A spring plunger locks the gear lever of a machine by entering holes in a collar on the lever's hub. It needs a fixed mount on the machine's steel side wall.

1. The hub's axis stands square to the wall. The collar is 60 mm across, and its middle plane is 30 mm off the wall.
2. The plunger points straight up at the axis, in that plane. It has an M16 x 1.5 thread, 22 mm long, and a 19 mm hexagon whose shoulder must seat 53 mm below the axis.
3. If someone forces the locked lever, the pin is pushed along the wall with up to 1.4 kN.
4. The mount stays on the wall for good and is painted with it.
5. 40 a year.

The forced lever decides the section. 1.4 kN at 30 mm from the wall makes 42 N m at the weld. A bar 30 mm wide and 20 mm high has 3,000 mm³ of section modulus in that direction, so the stress is about 14 MPa. A thin bracket would let the pin lean in its hole.

The height also fits the gap. With its lower face 53 mm under the axis, the lug's top lies 33 mm under it, 3 mm clear of the collar. The plunger's thread finds 20 mm of engagement. The 30 mm width gives the 19 mm hexagon a full seat.

The lug is 50 mm long: 30 mm from wall to thread, and 20 mm beyond, which leaves 12 mm of steel outside the thread.

So it's a piece of S235 flat bar, sawn, tapped through and welded on by its end.

CAD program (CadQuery, mm):

```python
"""Latch lug. M16 x 1.5 for the plunger; its +X end is welded to the side wall.

Drawn upside down: the plunger's hexagon seats on the face at z = 0, and +Z points down on the machine.
"""

import cadquery as cq

BED_W = 570
SIDE_Y = BED_W / 2
INDEX_Y = 315
LATCH_LUG = (50, 30, 20)
LATCH_D = 16

(length, width, height), out = LATCH_LUG, INDEX_Y - SIDE_Y
lug = (
    cq.Workplane("XY")
    .center(out - length / 2, 0)
    .rect(length, width)
    .extrude(-height)
    .cut(cq.Workplane("XY").circle(LATCH_D / 2).extrude(-height))
)

result = lug
```
